- It turns the rotation of a stainless Tr5 × 1 lead screw into the travel of a burette's piston rod. Backlash would be a dosing error, so there must be none, also after wear.
- Seat: a 10 mm bore in the rod's upper end, 11 mm deep. Its floor is the datum; below it the hole is 5.5 mm wide.
- A 3 mm pin can be put in radially through the rod after the nut. Its axis is 4.8 mm above the datum, and its end stops 4 mm from the centre line.
- A 6 × 2 mm O-ring is available as a spring. It has room only above the rod's end.
- At the top of the stroke the motor comes down to 17 mm above the datum. Above the rod, 16 mm of width is free.
- At the bottom of the stroke the screw ends 1 mm above the datum, the last 0.6 mm of it chamfered.
- Thrust: normally 60 N, and an estimated 165 N downward at stall. Torque: up to 95 N mm.
- 120 rpm, greased, dry side of the pump, 10 to 30 °C.
- 2,000 pieces yearly.

Zero backlash asks for a thread that closes on the screw by itself. Two crossed slits, 6.5 mm deep, divide the nut's upper end into four jaws, and the O-ring in a groove round them presses them onto the screw and follows wear. A neck of 6.8 mm at the root of the slits lets the jaws bend.

The nut is turned from acetal, which slides well on greased stainless steel, and slit on the mill.

Its 16 mm length puts the ring's groove at 13 to 15.15 mm, above the rod's end, and stays 1 mm clear of the motor. Below the slits 9.5 turns remain whole. At the bottom of the stroke the screw's full thread starts 1.6 mm above the datum and fills only 7.9 of them. With about 7 mm² of flank a turn, stall there loads these with 165 / 55 = 3.0 MPa.

The body is 10.04 mm across, a press fit that keeps it from turning. Downward thrust goes straight onto the seat's floor. Against pulling out, the pin's end lies in a groove 1 mm deep; it runs all round, so the nut can go in at any angle.

The model, in CadQuery:

```python
"""Drive nut."""

import cadquery as cq

TIGHT = 0.04
SCREW_D = 5
RUNNER_D = 16
BUSH_D, BUSH_L, BUSH_BODY, BUSH_DEEP = 10, 16, 9, 11  # the drive nut and its seat in the rod
JAWS_D, JAWS_NECK, JAWS_GROOVE, SLIT_W, SLIT_DEEP = 8, 6.8, 2.15, 1.587, 6.5  # a rubber ring closes the nut's slit end on the screw
JAWS_GROOVES = (BUSH_BODY, 13)  # the jaws' neck and the ring's place
BUSH = [(BUSH_D / 2 - 0.3, 0), ((BUSH_D + TIGHT) / 2, 0.6), ((BUSH_D + TIGHT) / 2, BUSH_BODY), (JAWS_D / 2, BUSH_BODY), (JAWS_D / 2, BUSH_L)]
PIN_DEEP = 1
PIN_DOWN = 6.2
PIN_GROOVE = 3.15
PIN_GROOVE_Z = BUSH_DEEP - PIN_DOWN - PIN_GROOVE / 2


def tube(d, bore, length):
    return cq.Workplane("XY").circle(d / 2).circle(bore / 2).extrude(length)


nut = (
    cq.Workplane("XZ")
    .polyline([(SCREW_D / 2, 0), *BUSH, (SCREW_D / 2, BUSH_L)])
    .close()
    .revolve(360, (0, 0, 0), (0, 1, 0))
)
nut = nut.cut(tube(RUNNER_D, BUSH_D - 2 * PIN_DEEP, PIN_GROOVE).translate((0, 0, PIN_GROOVE_Z)))
for z in JAWS_GROOVES:
    nut = nut.cut(tube(RUNNER_D, JAWS_NECK, JAWS_GROOVE).translate((0, 0, z)))

slit = cq.Workplane("XY", origin=(0, 0, BUSH_L - SLIT_DEEP)).box(
    BUSH_D, SLIT_W, SLIT_DEEP, centered=(True, True, False)
)
for turn in (0, 90):
    nut = nut.cut(slit.rotate((0, 0, 0), (0, 0, 1), turn))

result = nut
```
